Design the barrier that keeps slurry from running out of the front of a stone router's trough. Measure rearward from the front face of the steel sill at the machine's front, and upward from the trough floor.
- It closes the 1,600 mm between two steel side walls.
- The sill ends and the 3 mm floor plate begins at 100 mm, with their tops level at height 0. Their joint must not leak.
- Loading wheels in front reach back to 79.5 mm; slabs roll over them at a height of 99.5 mm.
- Cables lie on the floor behind it, from 129 mm on. They come through a gland in the left wall, whose hexagon needs room to turn from 127.6 mm on, 3 to 31 mm above the floor.
- Weirs at the trough's far end are 30 mm high, and the barrier must stand clearly above them.
- People will step on it: 800 N.
- One per machine, 150 machines a year.

The gap between wheels and cables is 49.5 mm, and the joint to be covered lies inside it. A tube 40 wide and 50 high, with a 3 mm wall, fits from 85 to 125 mm. It clears the wheels by 5.5 mm and the cables by 4 mm. The gland comes within 2.6 mm of it, so beside the gland the weld at the tube's left end may reach no more than 2 mm along the wall.

It reaches 15 mm over the sill and 25 mm over the floor, so a weld along each side seals the joint between them. An upright flat strip would need a separate seam there and could bend under a boot.

At 50 mm it stands 20 mm above the weirs and stays 49.5 mm under a passing slab. It is S235 like its neighbours, sawn to 1,600 mm. There are no holes, and the walls close its ends.

CAD program (build123d, mm):

```python
"""Front lip. x runs along it, y to the rear and z up; the origin is its middle, 105 behind the sill's front face and 25 above the trough floor."""

from collections import namedtuple
from build123d import *

BED_W = 2000
Tube = namedtuple("Tube", "w h wall r")
WALL_TUBE = WALL_W, WALL_H, WALL_T, _ = Tube(200, 400, 6, 10)
TROUGH_X = BED_W / 2 - WALL_W
FRONT_LIP_TUBE = Tube(40, 50, 3, 4)


def tube_section(tube):
    with BuildSketch() as section:
        RectangleRounded(tube.w, tube.h, tube.r)
        RectangleRounded(tube.w - 2 * tube.wall, tube.h - 2 * tube.wall, tube.r - tube.wall, mode=Mode.SUBTRACT)
    return section.sketch


tube = FRONT_LIP_TUBE
length = 2 * TROUGH_X

with BuildPart() as bar:
    extrude(Plane.YZ * tube_section(tube), amount=length / 2, both=True)

result = bar.part
```
